Driven at 3,000 rpm in whichever direction the motor happens to start, this impeller must lift washing suds at 90 °C by at least 1.5 m, with up to 0.06 N m. Distances run forwards from its back face: the motor's wall lies at −2.4 mm, the water enters through a 20 mm tube ending at 18.1 mm, and the chamber is 53 mm across. Its hub turns on a 7 mm cam barrel from 3.2 to 13.4 mm, must clear the cam's tooth of 6.7 mm radius up to 8.3 mm, and takes a rubber cushion of 6.9 mm radius with a 1.6 mm slot from 3 to 8.6 mm; a cap with a 14 mm plug, 3 mm long and with a 14.6 mm bead near 2 mm, closes the back. Yearly need: 500,000.

Since the direction is left to chance, the four vanes are straight and radial. At 38 mm diameter the tip speed is 5.97 m/s, and u²/2g gives 1.8 m of lift. The diameter leaves 7.5 mm to the chamber wall for lint to pass.

Acetal is moulded in one piece. It runs well on the cam and resists hot suds. The vanes are 10 mm high at the rim and 1.8 mm thick at the back, thinning forwards for draft. If one vane takes all the torque at its tip, it bends at the hub with about 5 MPa.

The 17.6 mm hub is hollow. A rib fits the cushion's slot and carries the drive, and a closed sleeve in front runs on the cam's barrel. A groove 0.33 mm deep takes the cap's bead, shallow enough to strip off the mould core. Four short vanes stand round the back of the hub.

CAD program (CadQuery, mm):

```python
"""Impeller."""

import cadquery as cq

DRAFT = 0.6
IMPELLER_R = 19
IMPELLER_H = 15.6
VANES = 4
VANE_T = 1.6
VANE_H = 10
HUB_R, HUB_BORE, HUB_DEPTH, PLUG_H, SNAP, SNAP_Z = 8.8, 7, 8.6, 3, 0.33, 1.5
CAM_R = 3.5
DOG_R = 5.2
DOG_T = 1.6


def section(*points):
    """A closed outline of (radius, z) points, to revolve about z."""
    return cq.Workplane("XZ").polyline(points).close()


def turned(*points):
    """The solid that such an outline gives."""
    return section(*points).revolve(360, (0, 0, 0), (0, 1, 0))


nose = CAM_R + 0.15
impeller = turned((0, 0), (HUB_R, 0), (HUB_R - 0.2, HUB_DEPTH + 0.5), (nose + 2.2, HUB_DEPTH + 2.6), (nose + 1.8, IMPELLER_H - 1.8), (nose - 0.5, IMPELLER_H), (0, IMPELLER_H))

vane = (
    cq.Workplane("XY")
    .rect(2 * IMPELLER_R, VANE_T + 0.2)
    .extrude(IMPELLER_H, taper=DRAFT)
    .intersect(turned((0, 0), (IMPELLER_R + 1, 0), (IMPELLER_R + 1, VANE_H), (nose + 1, IMPELLER_H - 1.5), (0, IMPELLER_H - 1.5)))
)
for k in range(VANES // 2):
    impeller = impeller.union(vane.rotate((0, 0, 0), (0, 0, 1), k * 360 / VANES))

# Short vanes at the back keep threads off the shaft
impeller = impeller.union(
    cq.Workplane("XY")
    .polarArray(HUB_R + 1, 180 / VANES, 360, VANES)
    .rect(3.6, VANE_T)
    .extrude(2.6)
)

impeller = impeller.cut(
    turned((0, 0), (HUB_BORE + 0.3, 0), (HUB_BORE, 0.5), (HUB_BORE, SNAP_Z - SNAP), (HUB_BORE + SNAP, SNAP_Z), (HUB_BORE + SNAP, 2.2), (HUB_BORE, PLUG_H), (HUB_BORE - 0.1, HUB_DEPTH),
           (nose, HUB_DEPTH), (nose - 0.06, IMPELLER_H - 2), (0, IMPELLER_H - 2))
)

impeller = impeller.union(
    cq.Workplane("XY", origin=(DOG_R + 1, 0, PLUG_H + 0.1))
    .rect(2, DOG_T)
    .extrude(HUB_DEPTH - PLUG_H)
)

result = impeller
```
